A diver shuts this valve behind their head, by feel, in thick gloves. Design the grip that goes round its brass core. Heights are from the underside of the core's cup.
- Core: 24 mm across, 23.5 mm tall. A groove 18.5 mm across runs from 3 to 5 mm, and eight half-round flutes of 2.5 mm radius run from 3 mm to the top. A 16 mm well in its top holds a nut that needs a screwdriver.
- Below the core, fixed parts to clear: a hexagon 22 mm over its corners from -8 to -3 mm, a flange 25 mm across from -12 to -8 mm, then a 25.5 mm neck. The valve's barrel starts at -33 mm.
- At least 35 mm across at its widest; top no higher than 35 mm.
- Up to 5 N m; knocks, sun and salt water.
- Cover the joint between flange and neck.

EPDM rubber at 80 Shore A grips a wet glove, takes knocks and stands up to sun and salt water. It is moulded straight round the core, filling the flutes and the groove, so it is keyed against both turning and pulling. At 5 N m the shear round the core is about 0.3 MPa.

Twelve ribs, 4.4 mm wide, bulge to 42.4 mm across and stand about 4.4 mm proud at the belly, so fingers find a hold from any side. Their edges are rounded by 1.3 mm.

The body of the wheel runs down as a hollow skirt with a 29.4 mm bore. It hides the flange joint and clears the neck by nearly 2 mm all round. Its wall is 2.1 mm between the ribs and 1.7 mm at the hem, and the ribs also stiffen it.

On top, 2.9 mm of rubber laps over the core's rim. An 18 mm opening, widening to 19 mm, leaves the nut in reach of a screwdriver but below the surface.

The part in CadQuery (millimetres):

```python
"""Handwheel. z = 0 is the roof of the skirt, level with the underside of the insert's cup."""

import math

import cadquery as cq

EDGE = 0.4
NECK_Z = 34
FLANGE_THICK = 4
BONNET_HEX = 5
WASHER_THICK = 1.6
WASHER_Z = NECK_Z + FLANGE_THICK + BONNET_HEX
WHEEL_Z, WHEEL_SEAM_Z, WHEEL_TOP_Z, WHEEL_ROUND = 23.5, 60, 72.5, 0.8
CORE_D, CORE_SEAM_D, CORE_TOP_D, SKIRT_BORE = 33.6, 33.2, 31, 29.4
RIBS = 12
RIB_WIDTH = 4.4
RIB_ROUND = 1.3
RIB_FOOT_R, RIB_FOOT_Z, RIB_BELLY_R, RIB_BELLY_Z, RIB_SHOULDER = 17.5, 24.5, 21.2, 53, 5
HEM_D, HEM_Z = 32.8, 25.2  # the skirt steps in between the feet of the ribs
SKIRT_TOP_D, WELL_D, WELL_TOP_D = 27, 18, 19  # the hollows over the bonnet and over the nut
HUB_Z = WASHER_Z + WASHER_THICK
HUB_D, HUB_HEIGHT, HUB_BOSS_D, HUB_BOSS = 24, 25, 15, 1.5
FLUTES, FLUTE_D = 8, 5  # half round, from the top down to the groove
HUB_GROOVE_D, HUB_GROOVE_WIDTH, HUB_GROOVE_AT = 18.5, 2, 4.5  # holds the rubber against a pull
ROOF_Z = HUB_Z + HUB_BOSS


def rim(body, d, z):
    """The round edges of diameter d at height z."""
    return [e for e in body.edges("%CIRCLE").vals() if abs(2 * e.radius() - d) < 0.001 and abs(e.Center().z - z) < 0.001]


def make_hub_blank():
    """The outside of the handwheel insert, on which the rubber is moulded."""
    hub = (
        cq.Workplane("XY")
        .circle(HUB_BOSS_D / 2)
        .extrude(HUB_BOSS)
        .faces(">Z")
        .workplane()
        .circle(HUB_D / 2)
        .extrude(HUB_HEIGHT - HUB_BOSS)
    )
    groove = (
        cq.Workplane("XY", origin=(0, 0, HUB_GROOVE_AT))
        .circle(HUB_D)
        .circle(HUB_GROOVE_D / 2)
        .extrude(HUB_GROOVE_WIDTH)
    )
    flutes = (
        cq.Workplane("XY", origin=(0, 0, HUB_GROOVE_AT))
        .polarArray(HUB_D / 2, 180 / FLUTES, 360, FLUTES)
        .circle(FLUTE_D / 2)
        .extrude(HUB_HEIGHT)
    )
    return hub.cut(groove).cut(flutes)


def make_rib():
    """One grip rib: a long arc from the skirt over the belly, rounded into the top."""
    root = SKIRT_BORE / 2 + EDGE / 2
    # the belly's radius and centre, from its sagitta over the foot
    sagitta = RIB_BELLY_R - RIB_FOOT_R
    belly = ((RIB_BELLY_Z - RIB_FOOT_Z) ** 2 + sagitta**2) / (2 * sagitta)
    belly_x = RIB_BELLY_R - belly
    # the shoulder's centre, and the point where it leaves the belly
    rise = WHEEL_TOP_Z - RIB_SHOULDER - RIB_BELLY_Z
    run = math.sqrt((belly - RIB_SHOULDER) ** 2 - rise**2)
    reach = belly / (belly - RIB_SHOULDER)
    return (
        cq.Workplane("XZ")
        .moveTo(RIB_FOOT_R, RIB_FOOT_Z)
        .threePointArc((RIB_BELLY_R, RIB_BELLY_Z), (belly_x + run * reach, RIB_BELLY_Z + rise * reach))
        .tangentArcPoint((belly_x + run, WHEEL_TOP_Z), relative=False)
        .lineTo(root, WHEEL_TOP_Z)
        .lineTo(root, RIB_FOOT_Z)
        .close()
        .extrude(RIB_WIDTH / 2, both=True)
        .edges("%CIRCLE")
        .fillet(RIB_ROUND)
    )


hub_top = HUB_Z + HUB_HEIGHT
wheel = (
    cq.Workplane("XZ", origin=(0, 0, -ROOF_Z))
    .polyline([
        (SKIRT_BORE / 2, WHEEL_Z), (HEM_D / 2, WHEEL_Z), (HEM_D / 2, HEM_Z), (CORE_D / 2, HEM_Z), (CORE_D / 2, WHEEL_SEAM_Z),
        (CORE_SEAM_D / 2, WHEEL_SEAM_Z), (CORE_TOP_D / 2, WHEEL_TOP_Z), (WELL_TOP_D / 2, WHEEL_TOP_Z), (WELL_D / 2, hub_top),
        (0, hub_top), (0, ROOF_Z), (SKIRT_TOP_D / 2, ROOF_Z), (SKIRT_BORE / 2, NECK_Z),
    ])
    .close()
    .revolve(360, (0, 0, 0), (0, 1, 0))
)
wheel = wheel.newObject(
    rim(wheel, HEM_D, WHEEL_Z - ROOF_Z) + rim(wheel, WELL_TOP_D, WHEEL_TOP_Z - ROOF_Z) + rim(wheel, SKIRT_TOP_D, 0)
).fillet(WHEEL_ROUND)

rib = make_rib().translate((0, 0, -ROOF_Z))
for i in range(RIBS):
    wheel = wheel.union(rib.rotate((0, 0, 0), (0, 0, 1), i * 360 / RIBS))

result = wheel.cut(make_hub_blank().translate((0, 0, -HUB_BOSS)))
```
